A chain support arm stands clear of the clamp frame that carries it, and this piece bridges the gap. Take the outer edge of the frame's 25 mm wide pin plate as datum. The piece joins the plate's back face and runs outward between two webs, 26 mm apart, which also meet that face. The arm's inner face stands 14.4 mm outside the datum; it is a bar 25 mm high that reaches 16 mm behind the plate's back face. Both joints are permanent. A chain pull of 750 N puts up to 84 N m in the plane of the plate and up to 44 N m out of it, both taken at the datum. The piece must not bear on the webs. Two are needed for each clamp, 2,000 a year.

Welding is the way to hold this much moment on so small an overlap, so the piece is a plain block, laser cut from 12 mm S355. It is 32 mm long, so 17.6 mm of it lies on the pin plate. That leaves 7.4 mm of bare plate beside its inner end for one fillet; the other runs along the plate's outer edge.

At 25.5 mm high it has 0.25 mm of room to each web. Taking both moments at full value together, the stress at the plate's edge is 84,000 / 1,300 + 44,000 / 612 = 137 MPa, against a yield of 355.

The arm is slightly lower than the block, so there is no ledge for a fillet above or below. The outer end therefore has 5 mm bevels on those two edges, which the weld fills. At 12 mm thick, the block leaves 4 mm of the arm bare behind it for the rear fillet.

The part in CadQuery (millimetres):

```python
"""Stub. It lies between the webs and is welded to the back of the pin plate, which takes the arm's twist. At x = 0 it is bevelled for the arm's weld."""

import cadquery as cq

WEB_GAP = 26
ARM_T = 12
STUB_L, STUB_PLAY, STUB_BEVEL = 32, 0.5, 5  # its inner end leaves a land on the pin plate for the weld

stub = (
    cq.Workplane("XY")
    .box(STUB_L, WEB_GAP - STUB_PLAY, ARM_T, centered=(False, True, False))
    .translate((-STUB_L, 0, 0))
    .edges("|Z and >X")
    .chamfer(STUB_BEVEL)
)

result = stub
```
